- Finishes one long edge of a padded cloth flap that closes round the thigh in an exoskeleton.
- The flap is 80 mm high and 4 mm thick. From its free end it runs 59 mm straight, bends round the thigh at 40 mm radius for about 50°, turns another 44° at 9 mm radius and ends at a metal holder, some 113 mm in all.
- On its outer face, along the middle, lie a 38 mm belt, 1.5 mm thick, and a buckle 45 mm wide.
- The other end of the cuff slides along the flap's inner face whenever the wearer opens or closes it.
- The edge is rubbed by clothing and hands, and washed.
- Both edges of two flaps: 400 a year.

The edge needs protection from fraying, but the inner face must stay smooth, since the other half of the cuff slides there. So the binding is a flat strip sewn to the outer face only, not a tape folded round the edge. It ends flush with the flap's edge and alone would leave the cut edge bare over its full 4 mm, free to fray, so the flap's own inner cloth has to cover that edge. The flap's designer is asked to cut this cloth 11 mm wider at each long edge, 102 mm in all: 4 mm to turn round the edge and 7 mm to lie under the strip, whose seam catches it. The strip's last millimetre covers the cloth's raw edge. The cloth is to be a stretch knit of at most 0.4 mm, because round the two bends, 94° together, it runs 6.6 mm further on the outer face than on the inner one.

It is fabric, 8 mm wide and 1 mm thick. Eight millimetres gives room for a seam, and its inner edge lies 32 mm from the flap's middle, 9.5 mm clear of the buckle. At 1 mm, with 0.4 mm of turned cloth beneath, it stays just lower than the 1.5 mm belt, so it does not catch when the strap is pulled.

The strip runs the flap's full length of about 113 mm. It is cut flat with sealed ends and set over a form to the same curves as the flap, so that it does not pucker at the bends. Its width is constant, because the flap's edges are parallel, and one shape serves top and bottom.

The model, in CadQuery:

```python
"""Flap binding. z = 0 is the strip's own middle, which is sewn on 36 mm above or below the flap's middle."""

from math import atan2, cos, pi, radians, sin, tan
import cadquery as cq

WEB_T = 1.5
HOLDER_X = -18
HOLDER_T = 3.04
LOWER_HOLDER = (70, 88)
LOWER_SLOT = (29, 33.5)
BINDING_W = 8
BINDING_T = 1
CUFF_R, BUCKLE_FLAT = 40, 30  # the cuff's curve beside its buckle, and its flat under the socket
LOWER_BUCKLE = ((-88, -62), 4)


def stretches(line):
    """The straights and arcs of a line."""
    points = [cq.Vector(p[0], p[1]) for p in line]
    headings = [atan2((b - a).y, (b - a).x) for a, b in zip(points, points[1:])]
    found, here = [], points[0]
    for k in range(1, len(line) - 1):
        turn, r = (headings[k] - headings[k - 1] + pi) % (2 * pi) - pi, line[k][2]
        straight = (here, headings[k - 1], (points[k] - here).Length - r * tan(abs(turn) / 2), 0)
        arc = (cq.Vector(*spot(straight, 1)), headings[k - 1], r * abs(turn), turn / abs(turn) / r)
        found += [straight, arc]
        here = cq.Vector(*spot(arc, 1))
    return found + [(here, headings[-1], (points[-1] - here).Length, 0)]


def spot(stretch, share, offset=0):
    start, heading, length, curve = stretch
    now = heading + curve * length * share
    if curve:
        run = ((sin(now) - sin(heading)) / curve, (cos(heading) - cos(now)) / curve)
    else:
        run = (cos(now) * length * share, sin(now) * length * share)
    return start.x + run[0] + sin(now) * offset, start.y + run[1] - cos(now) * offset


def strip_section(line, offsets):
    parts = stretches(line)
    inner, outer = offsets
    section = cq.Workplane("XY").moveTo(*spot(parts[0], 0, outer))
    for s in parts:
        curve = s[3]
        if curve:
            section = section.threePointArc(spot(s, 0.5, outer), spot(s, 1, outer))
        else:
            section = section.lineTo(*spot(s, 1, outer))
    section = section.lineTo(*spot(parts[-1], 1, inner))
    for s in reversed(parts):
        curve = s[3]
        if curve:
            section = section.threePointArc(spot(s, 0.5, inner), spot(s, 0, inner))
        else:
            section = section.lineTo(*spot(s, 0, inner))
    return section.close()


def cuff_start(buckle, aim):
    """The cuff's end under the buckle, and the corner where it curves away towards aim."""
    (x, y), turn = buckle
    middle, heading = cq.Vector(x, y), cq.Vector(cos(radians(turn)), -sin(radians(turn)))
    reach = BUCKLE_FLAT
    for _ in range(60):
        corner = middle + heading * reach
        reach = BUCKLE_FLAT + CUFF_R * tan(heading.getAngle(cq.Vector(aim[0], aim[1]) - corner) / 2)
    first = middle + heading * (1 - BUCKLE_FLAT)
    return [(first.x, first.y), (corner.x, corner.y, CUFF_R)]


LOWER_X = HOLDER_X - HOLDER_T - WEB_T / 2
HOLDER_BEND = (LOWER_X, -(LOWER_HOLDER[1] / 2 + 3), 9)
FLAP_LINE = [*cuff_start(LOWER_BUCKLE, HOLDER_BEND), HOLDER_BEND, (LOWER_X, -LOWER_SLOT[1])]
BINDING = (-WEB_T / 2, BINDING_T - WEB_T / 2)  # on the outer face only, over the inner cloth that is turned round the flap's edge

result = strip_section(FLAP_LINE, BINDING).extrude(BINDING_W / 2, both=True)
```
